An aluminium deck with a temperature-controlled chamber stands above an instrument's sheet-steel floor on six posts. Design the post; we need 900 a year.

The floor is 2 mm thick and the deck 8 mm. Their facing surfaces are 67 mm apart, and each has a 6.6 mm hole on the post's axis. Deck and chamber weigh up to 40 kg, and on an uneven floor one post may see 200 N.

The chamber runs at 19 to 35 °C while the floor follows the room. All six posts together may pass no more than 0.6 W for each degree between deck and floor. A little condensation can reach them.

Load hardly matters here: 200 N on a 20 mm bar is under 1 MPa. Heat decides the material. A 20 mm post 67 mm long in stainless steel passes 16 × 0.000314 / 0.067 = 0.075 W/K, so six pass 0.45 W/K. In aluminium they would pass more than 4 W/K. Stainless also stands the damp, and grade 303 turns and taps easily.

The shape is plain bar, faced to 67 mm and tapped M6 at both ends, 14 mm deep with room for the tap below. The two threads do not meet, so the middle of the post stays solid. The 20 mm end faces give the deck a broad, square seat around each 6.6 mm hole. Both rims have a 0.5 mm chamfer. A lathe does all of it from bar, and the outside needs no cut.

The part in OpenSCAD (millimetres):

```openscad
// Deck post.

$fn = 96;

SHEET = 2;
PLATE = 8;
PITCH = 1;  // M6
LEAD_IN = 0.5;
CART_H = 700;
FOOT_H = 11;
CASE_Z = CART_H + FOOT_H;
DECK_Z = 788;
POST_D = 20;
POST_THREAD = 14;
POST_L = DECK_Z - PLATE - CASE_Z - SHEET;
eps = 0.01;

// A round bar with both ends chamfered.
module boss(d, height, lead_in) {
    rotate_extrude()
        polygon([
            [0, 0],
            [d / 2 - lead_in, 0],
            [d / 2, lead_in],
            [d / 2, height - lead_in],
            [d / 2 - lead_in, height],
            [0, height]
        ]);
}

// A hole down from z = 0.
module hole(d, depth) {
    translate([0, 0, -depth])
        cylinder(d = d, h = depth + eps);
}

// Blind threads, drilled three pitches deeper.
module tapped(m, depth) {
    hole(m, depth);
    hole(m - PITCH, depth + 3 * PITCH);
}

module deck_post() {
    difference() {
        boss(POST_D, POST_L, LEAD_IN);
        translate([0, 0, POST_L])
            tapped(6, POST_THREAD);
        mirror([0, 0, 1])
            tapped(6, POST_THREAD);
    }
}

deck_post();
```
